- Shelf for the flight electronics above a drone's battery.
- Datum: aircraft centre, x right, y rearward.
- Stands on four M3 posts at (±92, ±85). Lugs of the upper shell are clamped on top at the same points.
- Flight controller: four rubber mounts, M3, at (±36, ±42).
- Radio: M3 at x = −72, y = −1 and 41. Receiver: the same at x = 72.
- Cables rise through a 30 mm grommet hole at (0, 126); the grommet suits 1.5 mm sheet.
- The battery straps lie 6 mm below the underside.
- The units weigh 143 g together and see 15 g on landing.
- Free room: x ±120, y −160 to 175.
- Yearly need: 40.

The units press down with only 0.143 × 147 = 21 N on landing, so weight and flatness matter more than strength. A flat 1.5 mm sheet of 5052-H32 is enough. It suits the grommet and leaves the 6 mm gap below free for screw heads.

The main field is 200 × 190 mm and reaches just past the four posts. Only the grommet lies further back, so a tongue 60 mm wide runs out to y = 150 and leaves 15 mm of sheet on each side of the hole.

Seven windows take out metal between the fixings. The one under the flight controller is 52 × 88 mm and stops over 8 mm short of the mount holes. All the fixings are plain 3.4 mm holes, so the laser finishes the part in one cut, with no folding or tapping.

The part in FreeCAD (millimetres):

```python
"""Avionics deck."""

import FreeCAD as App
import Part
from FreeCAD import Vector

CORNERS = [(1, -1), (1, 1), (-1, 1), (-1, -1)]  # front right, rear right, rear left, front left
DECK_POSTS = [(sx * 92, sy * 85) for sx, sy in CORNERS]
RISER_Y = 126
RISER_D = 30
SHEET_T = 1.5
DECK_X = 100
DECK_Y = (-95, 150)
DAMPERS = [(sx * 36, sy * 42) for sx, sy in CORNERS]
RADIO_AT = (-72, 20)
RECEIVER_AT = (72, 20)
UNIT_HOLE_Y = 21
UNIT_HOLES = [(x, y + s * UNIT_HOLE_Y) for x, y in (RADIO_AT, RECEIVER_AT) for s in (1, -1)]
CLEAR = {3: 3.4, 4: 4.5}


def window(xs, ys, corner):
    """A rounded rectangle between two x and two y, as thick as the sheet."""
    box = Part.makeBox(abs(xs[1] - xs[0]), abs(ys[1] - ys[0]), SHEET_T, Vector(min(xs), min(ys), 0))
    upright = [e for e in box.Edges if e.BoundBox.ZLength > SHEET_T / 2]
    return box.makeFillet(corner, upright)


def both_sides(windows):
    return [window((s * xs[0], s * xs[1]), ys, 7) for xs, ys in windows for s in (1, -1)]


deck = window((-DECK_X, DECK_X), (DECK_Y[0], 95), 8)
deck = deck.fuse(window((-30, 30), (60, DECK_Y[1]), 12)).removeSplitter()

cuts = both_sides([((8, 78), (-84, -54)), ((8, 78), (58, 84)), ((48, 90), (-44, -18))])
cuts.append(window((-26, 26), (-44, 44), 7))
cuts.append(Part.makeCylinder(RISER_D / 2, SHEET_T, Vector(0, RISER_Y, 0)))
for x, y in DECK_POSTS + DAMPERS + UNIT_HOLES:
    cuts.append(Part.makeCylinder(CLEAR[3] / 2, SHEET_T, Vector(x, y, 0)))
deck = deck.cut(cuts)

result = deck
Part.show(result)
```
